Under a tug's deck a spring raises a tow pin and a crank lowers it. This part hangs below the pin's guide block, supports the spring and shields the mechanism. x and y from the pin's axis, z from the floor.

- Guide block: end faces at x = ±42, side face at y = 58, M5 threads at x = ±24, z = 255; its underside is at z = 226, but over the crank (y below −23) at z = 241.
- The frame's bulkhead, at x = −42, closes that end.
- Motor plate: inner face at y = −58, M4 screws at x = ±30, z = 167.
- The spring and its guide rod stand on the axis at z = 159; the rod takes an M4 screw from below. Spring force up to 181 N.
- A lift plate, 8 thick, travels from z = 164 to 214. Its 10 wide tab points to +y and must be kept from turning. It must be able to enter from above.
- M8 × 1 switches: at x = 22, z = 168 and 218 on the +y side; at y = −42, z = 206 facing the crank.
- The crank, from y = −48 to −36, sweeps a 34 radius about x = 0, z = 206; fingers must not reach it from +x.
- Needed: 200 a year.

A floor, two sides and a guard can all come from one sheet. I laser-cut 3 mm S235, bend it three times, tap it and zinc-plate it. The lower switch hole and the two M4 holes begin only 2.5 and 3.4 above their bends, which would pull them oval, so I drill these three after bending.

The tall side, up to z = 265, lies against the guide block and takes its two screws. The short side, only 18 high, is tapped M4 for the motor plate, which closes the rest of that side.

A slot 10.6 wide in the tall side guides the lift plate's tab, so the pin cannot turn. It is open at the top, so the housing can be pushed on from below with the plate already on the pin. Its foot is only 0.5 above the bend, which can pull its edges out of true, so after bending I file them until the tab runs freely down to z = 164. The switches screw into the same sheet.

The third bend makes a flange in front of the crank, 9 clear of its sweep. Over the crank it ends 2 below the guide block, too narrow a gap for a finger; the rest of it rises 1 in front of the block's face.

At its bend the flange stops at y = −51, clear of the short side's bend. If it rose no wider, a slot 7 wide would stay open beside the motor plate, with the crank only 12 behind it, and a fingertip would reach it: ISO 13857 asks for 20 behind such a slot. So from z = 165 up the flange widens to y = −56, which leaves a gap of 2. The corner below that stays open, 7 wide, but there the crank is over 25 away.

The floor spans about 116. Under 181 N it bends by some 52 MPa at the countersunk hole for the rod's screw.

The part in CadQuery (millimetres):

```python
"""Pin housing. z = 0 is its underside, 156 above the floor. The frame's bulkhead closes its -x end, and a flange guards the crank at the other."""

import cadquery as cq

CLEAR = {3: 3.4, 4: 4.5, 5: 5.5, 6: 6.6, 8: 9, 10: 11, 12: 13.5}
SINK = 2.24  # ISO 10642 head, in screw diameters
DECK_Z = 280
DECK_T = 3
PIN_X = 208
BAY_X, BULKHEAD_T = 160, 6
BULKHEAD_X = BAY_X + BULKHEAD_T
STROKE = 50
BLOCK_X, BLOCK_Y, BLOCK_H, BLOCK_STEP = PIN_X - BULKHEAD_X, 58, 51, (-23, 15)  # the step's y and height
BLOCK_Z = DECK_Z - DECK_T - BLOCK_H
BLOCK_SCREWS = [(-24, 255), (24, 255)]
LIFT_Z = 214
LIFT_T = 8
TAB_W = 10
ROLLER_FREE = 2
ROLLER = (16, 11)
THROW = (STROKE + ROLLER_FREE) / 2
CRANK_T = 12
CRANK_Z, CRANK_Y = LIFT_Z + LIFT_T + ROLLER_FREE + ROLLER[0] / 2 - THROW, -36
CRANK_SWITCH = (CRANK_Y - CRANK_T / 2, CRANK_Z)  # y and z
CAGE_T, CAGE_X, CAGE_Z, CAGE_SCREWS = 3, 41, 156, [(-30, 167), (30, 167)]
PIN_SWITCHES = [(22, LIFT_Z + LIFT_T / 2 - drop) for drop in (0, STROKE)]

CAGE_TOP, CAGE_END = BLOCK_SCREWS[0][1] + 10, BLOCK_X + 1 + CAGE_T

tall, short, guard = BLOCK_Y + CAGE_T, -BLOCK_Y, CAGE_END - CAGE_T  # the walls' outer faces, and the flange's inner one
guard_top, guard_wide = BLOCK_Z + BLOCK_STEP[1] - 2 - CAGE_Z, 3 * CAGE_T  # the flange's top, and where it widens, clear of its bend

# the floor and its two walls, bent with an inside radius of CAGE_T
half_x = CAGE_X - 3
housing = (
    cq.Workplane("YZ", origin=(-half_x, 0, 0))
    .polyline([
        (short, 0), (tall, 0), (tall, CAGE_TOP - CAGE_Z), (tall - CAGE_T, CAGE_TOP - CAGE_Z),
        (tall - CAGE_T, CAGE_T), (short + CAGE_T, CAGE_T), (short + CAGE_T, 18), (short, 18),
    ])
    .close()
    .extrude(2 * half_x)
    .edges("|X")
    .filter(lambda e: abs(e.Center().z - CAGE_T) < 0.01)
    .fillet(CAGE_T)
    .edges("|X and <Z")
    .fillet(2 * CAGE_T)
)

half_y = BLOCK_Y - 2 * CAGE_T - 1
flange = (
    cq.Workplane("XZ", origin=(0, half_y, 0))
    .polyline([(0, 0), (CAGE_END, 0), (CAGE_END, guard_top), (guard, guard_top), (guard, CAGE_T), (0, CAGE_T)])
    .close()
    .extrude(2 * half_y)
    .edges(cq.selectors.NearestToPointSelector((guard, 0, CAGE_T)))
    .fillet(CAGE_T)
    .edges(cq.selectors.NearestToPointSelector((CAGE_END, 0, 0)))
    .fillet(2 * CAGE_T)
)

# it keeps fingers out beside the motor plate
widening = (
    cq.Workplane("XY")
    .box(CAGE_T, 2 * CAGE_T, guard_top - guard_wide, centered=False)
    .translate((guard, 2 - BLOCK_Y, guard_wide))
)
housing = housing.union(flange).union(widening)

tab_slot = (
    cq.Workplane("XY")
    .box(TAB_W + 0.6, CAGE_T, DECK_Z, centered=(True, False, False))
    .edges("|Y")
    .fillet(1.5)
    .translate((0, BLOCK_Y, 6.5))
)
block_holes = (
    cq.Workplane("XZ", origin=(0, tall, 0))
    .pushPoints([(x, z - CAGE_Z) for x, z in BLOCK_SCREWS])
    .circle(CLEAR[5] / 2)
    .extrude(CAGE_T)
)
pin_switch_holes = (
    cq.Workplane("XZ", origin=(0, tall, 0))
    .pushPoints([(x, z - CAGE_Z) for x, z in PIN_SWITCHES])
    .circle(8 / 2)  # M8 x 1
    .extrude(CAGE_T)
)
crank_switch_hole = (
    cq.Workplane("YZ", origin=(guard, 0, 0))
    .center(CRANK_SWITCH[0], CRANK_SWITCH[1] - CAGE_Z)
    .circle(8 / 2)  # M8 x 1
    .extrude(CAGE_T)
)
cage_holes = (
    cq.Workplane("XZ", origin=(0, short + CAGE_T, 0))
    .pushPoints([(x, z - CAGE_Z) for x, z in CAGE_SCREWS])
    .circle(4 / 2)
    .extrude(CAGE_T)
)
housing = (
    housing.cut(tab_slot)
    .cut(block_holes)
    .cut(pin_switch_holes)
    .cut(crank_switch_hole)
    .cut(cage_holes)
)

result = (
    housing.faces("<Z")
    .workplane(origin=(0, 0, 0))
    .cskHole(CLEAR[4], 2 * SINK * 2, 90, depth=CAGE_T)
)
```
